Cables run near the lift pinion of our robot, and a loose one must not get into the teeth. Please design a guard. Zero is the pinion's axis on the flat face of the motor mount.

The pinion is 55 mm across the tips and, with its washer and screw, ends 40.3 mm from the face. It meshes with a toothed sector whose shaft lies 100 mm to the left. The sector's tips run at 77.5 mm radius, between 6 and 31 mm from the face, and need at least 3 mm of air. The mount has two M4 threads: one 43 mm above the axis, one 43 mm to the right and 20 mm below.

No load beyond a cable leaning on it. Indoor dust and some gear grease. 2,000 a year, and it should come off with the motor in place.

The guard is a box open at the mount and toward the sector, closed everywhere else. Inside it is 66 mm wide and 41 mm deep, which clears the pinion by 5 mm and its screw by 0.7 mm. The side walls are cut back on an arc of about 81 mm radius round the sector's shaft, over 3 mm outside its teeth. The end wall runs on past the mesh to 37 mm from the axis, so a cable can't drop in from the front.

A flange of 76 × 86 mm lies on the mount and reaches both threads; two screws take the hood off.

I mould it in PC-ABS with 2.5 mm walls throughout. The walls have 1° of draft along the pinion's axis and the opening runs the same way, so a plain two-part tool without slides will do. At 2,000 a year that keeps the tool cheap.

The part in CadQuery (millimetres):

```python
"""Pinion hood. Its flange lies on the motor mount; it is open only toward the sector, on -x."""

import cadquery as cq

DRAFT = 1
SHAFT_Y = {1: 180, -1: -195}
CLEAR = {3: 3.4, 4: 4.5, 5: 5.5, 6: 6.6, 8: 9, 10: 11}

POCKET_WALL = 2.5
LIFT_MODULE = 2.5
SECTOR_TEETH = 60
PINION_TEETH = 20
LIFT_MOTOR_Y = SHAFT_Y[-1] + LIFT_MODULE * (SECTOR_TEETH + PINION_TEETH) / 2
MOUNT_W = 118
HOOD_HALF, HOOD_DEEP, HOOD_SCREWS = 33, 41, [(0, 43), (43, -20)]  # the hood round the lift pinion


def hood_body(wall=POCKET_WALL):
    length = 3 * HOOD_HALF + 2 * wall
    width = 2 * (HOOD_HALF + wall)
    profile = cq.Sketch().rect(length, width).vertices().fillet(6 + wall)
    return (
        cq.Workplane("XY", origin=(HOOD_HALF + wall - length / 2, 0, 0))
        .placeSketch(profile)
        .extrude(HOOD_DEEP + wall, taper=DRAFT)
    )


flange = (
    cq.Workplane("XY")
    .box(76, 86, POCKET_WALL, centered=(True, True, False))
    .edges("|Z")
    .fillet(8)
    .translate((12, 7, 0))
    .cut(cq.Workplane("XY").pushPoints(HOOD_SCREWS).circle(CLEAR[4] / 2).extrude(POCKET_WALL))
)

clear = LIFT_MODULE * (SECTOR_TEETH + 2) / 2 + 4
sector = (
    cq.Workplane("XY", origin=(SHAFT_Y[-1] - LIFT_MOTOR_Y, 0, 0))
    .circle(clear)
    .extrude(HOOD_DEEP, taper=DRAFT)
)

open_end = cq.Workplane("XY", origin=(-3 * HOOD_HALF, -MOUNT_W, 0)).box(
    2 * HOOD_HALF - 4, 2 * MOUNT_W, 2 * HOOD_DEEP, centered=False
)

result = hood_body().union(flange).cut(hood_body(0)).cut(sector).cut(open_end)
```
